This saddle joins a sliding fixture table to its guide, round a fixed splash cover. Heights start at the bed's underside; x runs along the travel from the saddle's middle, y across from the bed's middle.

- Two guide carriages, 58.8 × 32, tops at 22, centres x ±29.7, y −10; M3 on a 25 square.
- Table underside at 33; M5 at x ±25, y ±63.5.
- Cover underside at 28; its edges hang to 22.5 between y 48.5 and 56, both sides. Bed walls rise to 14.5, at y 39.5 to 46.5 and 53.5 to 56, both sides.
- Belt clamp below height 22, M3 at x ±12, y 23.5. Its wedge is drawn up by M3 screws at x ±12, y 32, against a 10° slope through y 34.7 at height 19.5.
- Home flag below: M3 at x 11 and 19, y −37.6.
- Rubber stops, 526 apart, at y −10, heights 17 to 27; travel 400.
- Drive pulley, top at 22.9, passes under x 55 to 63 around y 19.

Load: 100 N, even at the table's edge, y 88. 600 a year.

Everything that must pass round the cover is constant along the travel, so the saddle is a 126 mm length of extruded 6063-T6; 526 between the stops less 400 of travel gives that length.

A 5 mm plate lies on the carriages, 1 mm under the cover. At each side an arm 5.5 mm thick dips below the cover's edge with 1 mm to spare, and rises outside it to an 11 mm wide pad for the table. The arms stay 1.5 mm above the bed's walls.

With 100 N at the table's edge the near pad carries 119 N. Beside the carriages, 56 mm inward, that bends the plate to about 14 MPa.

A rib below the plate carries the 10° slope for the wedge; it reaches down to height 8 and passes the bed's inner wall with 0.8 mm to spare. The carriages' seat is milled first, with a shoulder to line them up, and the pads are faced parallel to it. The seat's end walls meet the rubber stops, so the carriages take no blows. A 1.5 mm relief clears the pulley by 0.6 mm.

The part in OpenSCAD (millimetres):

```openscad
// Y saddle. Its arms dip under the cover's lips and rise beside them to the table.

$fn = 96;
eps = 0.01;

PITCH_5 = 0.8;
CLEAR_3 = 3.4;
SADDLE_Z = 22;
SHOULDER_W = 2.5;
RAIL_Y = -10;
BELT_Y = 19;
SWITCH_Y = -33;
PULLEY_TEETH = 20;
SADDLE_L = 126;
BAND_Z = 17.5;
CLAMP_SCREWS = [for (x = [-12, 12]) [x, 23.5]];

// the anvil is a wedge, drawn up along a rib of the saddle
ANVIL_T = 5.5;
ANVIL_Z0 = 8;
ANVIL_Z1 = 19.5;
ANVIL_SEAT = 25;
RAMP = 10;
SQUEEZE = 0.15;

FLAG_X = 15;
FLAG_SCREWS = [for (x = [-4, 4]) [FLAG_X + x, SWITCH_Y - 4.6]];

// MGN15H
BLOCK_W = 32;
BLOCK_L = 58.8;
BLOCK_HOLE = 12.5;
BLOCK_X = BLOCK_L / 2 + 0.3;
BLOCK_SCREWS = [
    for (x = [-BLOCK_X, BLOCK_X], dx = [-BLOCK_HOLE, BLOCK_HOLE], dy = [-BLOCK_HOLE, BLOCK_HOLE])
        [x + dx, RAIL_Y + dy]
];

// HTD 3M
BELT_PITCH = 3;
BELT_BACK = 0.8;
BELT_LINE = BELT_Y + PULLEY_TEETH * BELT_PITCH / (2 * PI);  // pitch line of the clamped strand
ANVIL_Y = BELT_LINE + BELT_BACK - SQUEEZE;
ANVIL_SCREWS = [for (x = [-12, 12]) [x, ANVIL_Y + ANVIL_T / 2]];

BED_WALL_Z = 14.5;
Y_SADDLE_T = 5;
TABLE_Z = 33;
TABLE_SCREW_Y = 63.5;
TABLE_SCREWS = [for (x = [-25, 25], y = [-TABLE_SCREW_Y, TABLE_SCREW_Y]) [x, y]];

BLOCK_EDGE = RAIL_Y - BLOCK_W / 2;
BAND_YS = [BLOCK_EDGE - SHOULDER_W, BLOCK_EDGE + BLOCK_W + 0.5];
Y_RELIEF = 1.5;
Y_PAD_W = 11;

top = SADDLE_Z + Y_SADDLE_T;
inner = TABLE_SCREW_Y - Y_PAD_W / 2;
outer = TABLE_SCREW_Y + Y_PAD_W / 2;
arm_z0 = BED_WALL_Z + 1.5;
arm_z1 = 21.5;
arm_r = 1;


function arc(x, y, r, start, end, steps = 24) =
    [for (i = [0 : steps]) let (a = start + (end - start) * i / steps) [x + r * cos(a), y + r * sin(a)]];

function on_ramp(z) = [ANVIL_Y + ANVIL_T + (ANVIL_Z1 - z) * tan(RAMP), z];

module rectangle(x0, x1, y0, y1, radius) {
    translate([x0, y0])
        offset(r = radius) offset(delta = -radius)
            square([x1 - x0, y1 - y0]);
}

// Plate and arms, drawn in y, z from the right half
module arms() {
    half = concat(
        [[42, SADDLE_Z]],
        arc(42 + arm_r, arm_z0 + arm_r, arm_r, 180, 270),
        arc(outer - arm_r, arm_z0 + arm_r, arm_r, 270, 360),
        [[outer, TABLE_Z], [inner, TABLE_Z]],
        arc(inner - arm_r, arm_z1 + arm_r, arm_r, 0, -90),
        arc(47.5 + arm_r, arm_z1 + arm_r, arm_r, 270, 180),
        arc(47.5 - arm_r, top - arm_r, arm_r, 0, 90)
    );
    polygon(concat(half, [for (i = [len(half) - 1 : -1 : 0]) [-half[i][0], half[i][1]]]));
}

module rib() {
    polygon([
        on_ramp(SADDLE_Z), on_ramp(ANVIL_Z0), [38.7, ANVIL_Z0],
        [38.7, arm_z0], [43, arm_z0], [43, SADDLE_Z]
    ]);
}

module band() {
    translate([BAND_YS[0], BAND_Z])
        square([BAND_YS[1] - BAND_YS[0], top - BAND_Z]);
}

// The notch in the saddle's band: its floor and shoulder take the two blocks, and its end walls meet the stops.
module block_seat() {
    half = BLOCK_L + 1.5;
    translate([0, 0, BAND_Z - eps])
        linear_extrude(SADDLE_Z - BAND_Z + eps)
            rectangle(-half, half, BLOCK_EDGE, BAND_YS[1] + 3, 2.2);
}

module pulley_relief() {
    translate([0, 0, SADDLE_Z - eps])
        linear_extrude(Y_RELIEF + eps)
            rectangle(48, SADDLE_L, BAND_YS[1] + 0.5, BELT_Y + 13, 4.5);
}

// Holes down from points at height z, through corners [diameter, depth]
module hole(points, z, profile) {
    last = profile[len(profile) - 1];
    section = concat(
        [[0, eps], [profile[0][0] / 2, eps]],
        [for (c = profile) [c[0] / 2, -c[1]]],
        last[0] > 0 ? [[0, -last[1]]] : []
    );
    for (p = points)
        translate([p[0], p[1], z])
            rotate_extrude() polygon(section);
}

// A blind thread; the tap drill goes two pitches deeper.
module tapped(points, z, d, pitch, depth) {
    core = d - pitch;
    deep = depth + 2 * pitch;
    hole(points, z, [[d, 0], [d, depth], [core, depth], [core, deep], [0, deep + 0.3 * core]]);
}

module tapped_through(points, z, d, thickness) {
    hole(points, z, [[d, 0], [d, thickness + eps]]);
}

module countersunk(points, z, d, clear, thickness) {
    hole(points, z, [[2.24 * d, 0], [clear, 1.12 * d - clear / 2], [clear, thickness + eps]]);
}


difference() {
    translate([-SADDLE_L / 2, 0, 0])
        rotate([90, 0, 90])
            linear_extrude(SADDLE_L)
                union() {
                    arms();
                    rib();
                    band();
                }

    // the screws float with the wedge
    hole(ANVIL_SCREWS, top, [
        [6.5, 0], [6.5, top - ANVIL_SEAT],
        [3.8, top - ANVIL_SEAT], [3.8, top - SADDLE_Z + eps]
    ]);
    block_seat();
    countersunk(concat(BLOCK_SCREWS, CLAMP_SCREWS), top, 3, CLEAR_3, top - SADDLE_Z);
    tapped_through(FLAG_SCREWS, top, 3, top - SADDLE_Z);
    pulley_relief();
    tapped(TABLE_SCREWS, TABLE_Z, 5, PITCH_5, 10);
}
```
